- Grips wire and pins in pliers whose jaws stay parallel; 4,000 needed a year.
- Datum: axis of the 4.45 mm rivet it hangs on; x to the rear, y outward.
- A 3.95 mm guide rivet holds the tail. It moves from (33.8, 2.04) open to (42.6, 2.1) closed, and should end the opening stroke.
- Cheeks 9.2 mm apart enclose it.
- The opposing jaw meets it at y = −8. Its tip is at x = −28.3; its 0.3 mm deep cross grooves start at x = −27.925, pitch 0.75 mm, and its crests pass the plane by 0.1 mm.
- Two 10 mm rivet heads intrude from the sides, centred at (21.2, −8) closed and (17.2, −14.8) open.
- A handle passes over the tail: stay below y = 8 at x = 39 and y = 7 at x = 45.
- Gripping length 30 mm or more; tip at most 4 mm high.
- Tip load 1,415 N closed, 1,745 N open. Steam at 134 °C.

Teeth and slot both wear, so the jaw is 420 stainless, cut from plate, milled and then hardened. Its sides are ground to 9 mm, leaving 0.1 mm to each cheek.

The nose rises from 3.3 mm at the tip to 15.6 mm at the rivet. Its 48 grooves start at the tip, half a pitch from the opposing ones, so the crests interlock. The heel behind them drops 1 mm to keep the squeeze on the teeth.

The 4 mm slot is open at the rear, and its root stops the guide rivet at 33.8 mm. It lies at y = 2.06, slightly inward, so the tips touch first. Closed, the outer prong takes 1,415 × 28.3/42.6 = 940 N. That prong is 3.44 mm thick at the root and sees 940 × 8.76/(9 × 3.44²/6) = 460 MPa closed. Its end tapers by 1.5 mm to pass under the handle.

A relief of 6.5 mm radius clears the rivet heads. The level back gives the vise a seat.

CAD program (FreeCAD, mm):

```python
"""Jaw."""

import math

import FreeCAD as App
import Part
from FreeCAD import Vector

# One handle's rivets, from the handles' pivot, with the pliers closed; the jaw itself is drawn from its own rivet
FRONT = Vector(-21.2, -8, 0)  # rivet that carries one jaw
REAR = Vector(21.4, 10.1, 0)  # rivet that guides the other
SWING = 20  # of each handle, from closed to open
JAW_WIDTH = 9
GROOVES = 48
TOOTH_PITCH = 0.75
TOOTH_DEPTH = 0.3
TOOTH_MESH = 0.2  # how far the crests of one jaw enter the grooves of the other
JAW_FACE = FRONT.y - TOOTH_MESH / 2
JAW_TIP = -28.3
TIP_HEIGHT = 3.3
TEETH_END = JAW_TIP + (GROOVES - 1) * TOOTH_PITCH
FIRST_GROOVE = JAW_TIP
HEEL_DROP = 1  # behind the teeth, so that the heels never take the squeeze
JAW_BACK = 7.5
JAW_SHOULDER = -0.5
SHOULDER_RADIUS = 8
JAW_END = 45
PRONG_TAPER = (9.5, 1.5)  # begins behind the root of the outer prong, and lets it pass under the handle's back
TAIL_SIDE = -4
TAIL_RADIUS = 6
RELIEF = -FRONT.x
RELIEF_RADIUS = 6.5
CORNER_RADIUS = 0.5
FRONT_HOLE = 4.5  # its rivet carries the grip and the push of the tail
REAR_HOLE = 4  # in the near cheeks, and the width of the slot
TOE_IN = 0.04  # holds the tail out, so that the tips meet first
SLOT_Y = REAR.y + FRONT.y - TOE_IN
SPAN = REAR - FRONT
SLOT_ROOT = SPAN.x * math.cos(math.radians(SWING)) - SPAN.y * math.sin(math.radians(SWING))  # the opening stop


def jaw_blank():
    """Nose, back, tail and heel, with the relief that clears the heads of the pivot rivets."""
    heel = JAW_FACE + HEEL_DROP
    tip, shoulder = Vector(JAW_TIP, JAW_FACE + TIP_HEIGHT, 0), Vector(JAW_SHOULDER, JAW_BACK, 0)
    tail, prong = Vector(JAW_END, TAIL_SIDE, 0), Vector(JAW_END, JAW_BACK - PRONG_TAPER[1], 0)
    start = Vector(JAW_TIP, JAW_FACE, 0)
    outline = Part.makePolygon([
        start, Vector(TEETH_END, JAW_FACE, 0), Vector(TEETH_END + HEEL_DROP, heel, 0), Vector(RELIEF, heel, 0),
        Vector(RELIEF, TAIL_SIDE, 0), tail, prong, Vector(JAW_END - PRONG_TAPER[0], JAW_BACK, 0), shoulder, tip, start,
    ])
    blank = Part.Face(outline).extrude(Vector(0, 0, JAW_WIDTH))
    blank.translate(Vector(0, 0, -JAW_WIDTH / 2))
    relief = Part.makeCylinder(RELIEF_RADIUS, 2 * JAW_WIDTH, Vector(RELIEF, FRONT.y, -JAW_WIDTH))
    blank = blank.cut(relief)
    for corner, radius in (tail, TAIL_RADIUS), (prong, CORNER_RADIUS), (shoulder, SHOULDER_RADIUS), (tip, CORNER_RADIUS):
        edge = min(blank.Edges, key=lambda e: e.CenterOfMass.distanceToPoint(corner))
        blank = blank.makeFillet(radius, [edge])
    return blank


def groove(x):
    """Square bar on edge, centred on the jaw's face."""
    corners = [
        Vector(x + TOOTH_DEPTH, JAW_FACE, -JAW_WIDTH),
        Vector(x, JAW_FACE + TOOTH_DEPTH, -JAW_WIDTH),
        Vector(x - TOOTH_DEPTH, JAW_FACE, -JAW_WIDTH),
        Vector(x, JAW_FACE - TOOTH_DEPTH, -JAW_WIDTH),
    ]
    return Part.Face(Part.makePolygon(corners + corners[:1])).extrude(Vector(0, 0, 2 * JAW_WIDTH))


# Rivet hole, guide slot and cross teeth
hole = Part.makeCylinder(FRONT_HOLE / 2, 2 * JAW_WIDTH, Vector(0, 0, -JAW_WIDTH))
slot = Part.makeCylinder(REAR_HOLE / 2, 2 * JAW_WIDTH, Vector(SLOT_ROOT, SLOT_Y, -JAW_WIDTH)).fuse(
    Part.makeBox(
        2 * (JAW_END - SLOT_ROOT), REAR_HOLE, 2 * JAW_WIDTH, Vector(SLOT_ROOT, SLOT_Y - REAR_HOLE / 2, -JAW_WIDTH)
    )
)
teeth = Part.makeCompound([groove(FIRST_GROOVE + k * TOOTH_PITCH) for k in range(GROOVES)])

result = jaw_blank().cut(hole).cut(slot).cut(teeth)
Part.show(result)
```
